Please design the large gear of a robot's waist drive. It turns the input hub of a hollow reducer, with cables passing through its middle.

Take the hub's face as datum. Above it stands a 118 mm pilot, 8 high, and the face has six M8 threads on a 136 circle, 19 deep. The housing's ceiling is 26 above the face; reducer parts end 9 below it. The mating pinion has 27 teeth of module 3 at 20°, on a centre distance of 204 mm, and covers heights from −6 to 24.

The motor gives the pinion 24 N m, 60 at peak, at up to about 3,500 rpm, in both directions. Total backlash should be near 0.12 mm. The gear runs in oil. Our shop hobs gears but cannot grind their teeth. Yearly need: 1,500.

A centre distance of 204 with module 3 asks for 136 teeth in all, so this gear has 109. Peak force at the teeth is 60 N m / 40.5 mm = 1.5 kN.

Without a gear grinder, teeth hardened after cutting would keep their distortion. So the blank is turned from 42CrMo4 already tempered, and the teeth are hobbed last. The tooth is 0.06 mm thin; the pinion's takes the other half of the backlash.

The rim is 22 mm wide and lies wholly within the pinion's 30, so small height errors don't shorten the contact. It leaves 4 mm to the ceiling. Inside the rim the web is only 10 mm thick, which cuts inertia on a fast shaft. The M8 heads stand 8 mm on that web and stay below the rim's face.

The 118 mm bore centres the gear on the hub's pilot; six 9 mm holes take the screws.

The model, in build123d:

```python
"""Centre gear."""

import math
from collections import namedtuple
from build123d import *

STOCK = 4  # machining stock on cast faces
LEAD_IN = 1
PITCH = {3: 0.5, 4: 0.7, 5: 0.8, 6: 1, 8: 1.25, 10: 1.5, 12: 1.75, 16: 2, 20: 1.5, 24: 3, 32: 1.5, 13.16: 1.337, 20.955: 1.814}
TAP_DRILL = {3: 2.5, 4: 3.3, 5: 4.2, 6: 5, 8: 6.8, 10: 8.5, 12: 10.2, 16: 14, 20: 18.5, 32: 30.5, 13.16: 11.8, 20.955: 19}
CLEAR = {3: 3.4, 4: 4.5, 5: 5.5, 6: 6.6, 8: 9, 10: 11, 12: 13.5, 16: 17.5, 24: 28}
MODULE = 3
GEAR_TEETH = 109
BACKLASH = 0.06
GEAR_WIDTH = 22
GEAR_WEB = 10
GEAR_PILOT = 118
GEAR_CIRCLE = 136
CUT = Mode.SUBTRACT
SIDE = Rot(90, 0, 0)


def polar(radius, angle):
    return radius * math.cos(math.radians(angle)), radius * math.sin(math.radians(angle))


def circle_of(diameter, count, start=0):
    return [polar(diameter / 2, start + 360 * k / count) for k in range(count)]


def outline(points):
    """A closed wire through (x, y), or (x, y, radius) where the corner is round."""
    ends = []
    for before, point, after in zip([points[-1], *points], points, [*points[1:], points[0]]):
        at = Vector(*point[:2])
        if len(point) == 2:
            ends.append((at, None, at))
            continue
        u, v = (Vector(*before[:2]) - at).normalized(), (Vector(*after[:2]) - at).normalized()
        half = math.acos(u.dot(v)) / 2
        run = point[2] / math.tan(half)
        ends.append((at + u * run, at + (u + v).normalized() * (point[2] / math.sin(half) - point[2]), at + v * run))
    edges = []
    for (start, middle, end), following in zip(ends, [*ends[1:], ends[0]]):
        edges += [Edge.make_three_point_arc(start, middle, end)] if middle is not None else []
        edges.append(Edge.make_line(end, following[0]))
    return Wire(edges)


def belt(wheels, grow=0):
    """A closed wire laid anticlockwise round wheels (x, y, radius); a negative radius is a hollow corner."""
    if len(wheels) == 1:
        return Wire([Edge.make_circle(wheels[0][2] + grow, Plane((*wheels[0][:2], 0)))])
    pairs = list(zip(wheels, [*wheels[1:], wheels[0]]))
    normals = [math.atan2(b[1] - a[1], b[0] - a[0]) - math.acos((a[2] - b[2]) / math.dist(a[:2], b[:2])) for a, b in pairs]
    rim = lambda wheel, turn: Vector(wheel[0] + (wheel[2] + grow) * math.cos(turn), wheel[1] + (wheel[2] + grow) * math.sin(turn))
    edges = []
    for (a, b), come, go in zip(pairs, [normals[-1], *normals], normals):
        wrap = (go - come) % math.tau if a[2] > 0 else -((come - go) % math.tau)
        edges += [Edge.make_three_point_arc(rim(a, come), rim(a, come + wrap / 2), rim(a, go)), Edge.make_line(rim(a, go), rim(b, go))]
    return Wire(edges)


def slot(x, y, length, height):
    return [(x - (length - height) / 2, y, height / 2), (x + (length - height) / 2, y, height / 2)]


def stack(*layers, edge=0, ends=(-1,)):
    """A solid through (z, wire) layers, with the edges of its first (0) or last (-1) layer rounded."""
    solid = Solid.make_loft([Pos(0, 0, z) * wire for z, wire in layers], ruled=True)
    if not edge:
        return solid
    return solid.fillet(edge, [e for e in solid.edges() if any(abs((e @ 0).Z - layers[k][0]) + abs((e @ 1).Z - layers[k][0]) < 1e-4 for k in ends)])


def profile(points):
    """Half of a turned section, from (radius, z) points."""
    return Face(SIDE * outline(points))


def turned(points):
    return Solid.revolve(profile(points), 360, Axis.Z)


def drum(diameter, z0, z1, at=(0, 0)):
    return Solid.make_cylinder(diameter / 2, abs(z1 - z0), Plane((*at, min(z0, z1))))


def block(x0, x1, y0, y1, z0, z1):
    return Solid.make_box(abs(x1 - x0), abs(y1 - y0), abs(z1 - z0), Plane((min(x0, x1), min(y0, y1), min(z0, z1))))


Facing = namedtuple("Facing", "on d bore")  # a round land, with the cast opening in its middle
Seat = namedtuple("Seat", "on d depth start", defaults=(0,))  # a bore with a lead-in, from start to depth below the face
Groove = namedtuple("Groove", "on d start width")  # behind a bore's wall: a circlip's groove, or a land on the far side
Land = namedtuple("Land", "on width height")  # a flat that the side of a mill cuts, across its x
Window = namedtuple("Window", "on length height depth")  # a slot with round ends and a lead-in
Holes = namedtuple("Holes", "on spots d depth kind", defaults=("drill",))  # kind: drill, flat, tap or ream


def pilot_depth(holes):
    return holes.depth + (math.ceil(3 * PITCH[holes.d]) if holes.kind == "tap" else 2 * (holes.kind == "ream"))


def removed(feature):
    """The metal that a feature takes away."""
    if isinstance(feature, Facing):
        return [feature.on * drum(feature.d, 0, STOCK + 1)]
    if isinstance(feature, Groove):
        return [feature.on * drum(feature.d, -feature.start, -feature.start - feature.width)]
    if isinstance(feature, Land):
        return [feature.on * block(-feature.width / 2, feature.width / 2, -feature.height / 2, feature.height / 2, 0, STOCK + 2)]
    if isinstance(feature, Window):
        rim = slot(0, 0, feature.length, feature.height)
        return [feature.on * stack(*[(z, belt(rim, grow)) for z, grow in ((-feature.depth, 0), (-LEAD_IN, 0), (0.5, LEAD_IN + 0.5))])]
    r = feature.d / 2
    if isinstance(feature, Seat):
        top = -feature.start
        return [feature.on * turned([(0, -feature.depth), (r, -feature.depth), (r, top - LEAD_IN), (r + LEAD_IN, top), (r + LEAD_IN, top + 0.01), (0, top + 0.01)])]
    above = 8 if feature.kind == "flat" else 1.5
    core = TAP_DRILL[feature.d] / 2 if feature.kind == "tap" else r
    deep = pilot_depth(feature)
    tip = [(0, -deep - 0.6 * core * (feature.kind != "flat")), (core, -deep)]
    step = [(core, -feature.depth), (r, -feature.depth)] if core != r else []
    hole = turned([*tip, *step, (r, above), (0, above)])
    return [feature.on * Pos(*spot) * hole for spot in feature.spots]


def machine(features):
    for feature in features:
        add(removed(feature), mode=CUT)


def toothed(teeth):
    """The outline of a spur gear, with a tooth on its x axis."""
    pitch = MODULE * teeth / 2
    base, root, tip = pitch * math.cos(math.radians(20)), pitch - 1.25 * MODULE, pitch + MODULE
    roll = lambda r: math.tan(math.acos(base / r)) - math.acos(base / r) if r > base else 0
    half = lambda r: math.degrees((math.pi * MODULE / 2 - BACKLASH) / (2 * pitch) + roll(pitch) - roll(r))
    first = max(base, root)
    radii = [first + (tip - first) * k / 4 for k in range(5)]
    edges = []
    for k in range(teeth):
        at, step = 360 * k / teeth, 360 / teeth
        for way in (-1, 1):
            edges.append(Edge.make_spline([polar(r, at + way * half(r)) for r in radii]))
            edges += [Edge.make_line(polar(root, at + way * half(first)), polar(first, at + way * half(first)))] if first > root else []
        edges.append(Edge.make_three_point_arc(polar(tip, at - half(tip)), polar(tip, at), polar(tip, at + half(tip))))
        edges.append(Edge.make_three_point_arc(polar(root, at + half(first)), polar(root, at + step / 2), polar(root, at + step - half(first))))
    return Wire(edges)


def cut_teeth(teeth, width):
    extrude(Face(Wire([Edge.make_circle(MODULE * (teeth / 2 + 3))]), [toothed(teeth)]), amount=width, dir=(0, 0, 1), mode=CUT)


GEAR_TIP = MODULE * (GEAR_TEETH / 2 + 1)
GEAR_SECTION = [(GEAR_PILOT / 2, 1), (GEAR_PILOT / 2 + 1, 0), (GEAR_TIP, 0), (GEAR_TIP, GEAR_WIDTH), (GEAR_TIP - 20, GEAR_WIDTH), (GEAR_TIP - 20, GEAR_WEB, 3), (GEAR_PILOT / 2, GEAR_WEB)]
GEAR_HOLES = Holes(Pos(0, 0, GEAR_WEB), circle_of(GEAR_CIRCLE, 6), CLEAR[8], GEAR_WEB + 2)

with BuildPart() as gear:
    revolve(profile(GEAR_SECTION), Axis.Z)
    machine([GEAR_HOLES])
    cut_teeth(GEAR_TEETH, GEAR_WIDTH)

result = gear.part
```
